A thin whip antenna completes the roof of a toy rover for children of three and up. It is the tallest thing on the toy, so it gets bent, pulled and landed on. Datum: the roof's surface on the axis of its hole, z up.

- The wooden roof has an upright hole, 3.2 mm across and 12 deep.
- The beacon's ring begins 3.5 mm from the axis on one side.
- The packing tray leaves 52 mm above the roof.
- It should look slender and swept back, and spring back when pushed aside.
- The tip must not count as sharp: it may not enter a 1.02 mm gauge slot by 0.5 mm.
- A pull of 67 N must neither break it nor draw it out. The toy is dropped from 0.91 m.
- Indoor use; 20,000 a year.

Unfilled PA6 bends a long way and comes back, and it is strong for so thin a part. The whip is 40.6 mm long, raked 6.5°, and tapers from 1.7 mm to 1.1. The tip is wider than the gauge slot. With its rounded end it enters only about 0.23 mm, so the mould must not make it thinner than 1.02.

At 67 N the root sees 67/2.27 = 30 N/mm², and a 0.4 mm fillet eases the corner there. Held by its last 5 mm, the whip sees 62, close to what PA6 bears, so this is to be tested.

A foot 5.8 mm across covers the hole's edge. Below it, a stem 3.1 mm thick goes 11 mm into the wood. Glue grips nylon poorly, so four grooves, 2.5 mm across at the bottom, let epoxy key in. The part lies in the mould's parting plane, so grooves and raked whip draw without slides.

CAD program (FreeCAD, mm):

```python
"""Antenna."""

import math

import FreeCAD as App
import Part
from FreeCAD import Vector

ANTENNA_FOOT_D, ANTENNA_FOOT_H = 5.8, 1.5
WHIP_D, WHIP_TIP_D, WHIP_L, WHIP_RAKE = 1.7, 1.1, 40.6, 6.5  # the tip is wider than the slot of the sharp-point gauge for toys
WHIP_ROOT_R = 0.4
STEM_D = 3.1
STEM_L = 11
GLUE_GROOVES, GLUE_PITCH, GLUE_GROOVE_W, GLUE_GROOVE_D = 4, 2.2, 0.9, 2.5  # the epoxy keys into them
LEAD_IN = 0.3
BREAK = 0.2

r, root = STEM_D / 2, GLUE_GROOVE_D / 2
mouth = GLUE_GROOVE_W / 2
floor = mouth - (r - root) / math.tan(math.radians(60))

# Stem and foot, turned from a half profile
points = [(0, -STEM_L), (r - LEAD_IN, -STEM_L), (r, LEAD_IN - STEM_L)]
for k in range(GLUE_GROOVES, 0, -1):
    z = -k * GLUE_PITCH
    points += [(r, z - mouth), (root, z - floor), (root, z + floor), (r, z + mouth)]
points += [(r, 0), (ANTENNA_FOOT_D / 2, 0), (ANTENNA_FOOT_D / 2, ANTENNA_FOOT_H), (0, ANTENNA_FOOT_H)]
profile = Part.makePolygon([Vector(x, 0, z) for x, z in points + points[:1]])
antenna = Part.Face(profile).revolve(Vector(0, 0, 0), Vector(0, 0, 1), 360)
rim = [e for e in antenna.Edges if abs(e.CenterOfMass.z - ANTENNA_FOOT_H) < 1e-3]
antenna = antenna.makeFillet(BREAK, rim)

# Raked whip, sunk into the foot
whip = Part.makeCone(WHIP_D / 2, WHIP_TIP_D / 2, WHIP_L + LEAD_IN, Vector(0, 0, -LEAD_IN))
whip.Placement = App.Placement(Vector(0, 0, ANTENNA_FOOT_H), App.Rotation(Vector(0, 1, 0), -WHIP_RAKE)) * whip.Placement
antenna = antenna.fuse(whip).removeSplitter()

whip_root = [
    e for e in antenna.Edges
    if abs(e.CenterOfMass.z - ANTENNA_FOOT_H) < 1e-3 and e.Length < math.pi * STEM_D
]
antenna = antenna.makeFillet(WHIP_ROOT_R, whip_root)
tip = max(antenna.Edges, key=lambda e: e.CenterOfMass.z)
antenna = antenna.makeFillet(0.4, [tip])

result = antenna
Part.show(result)
```
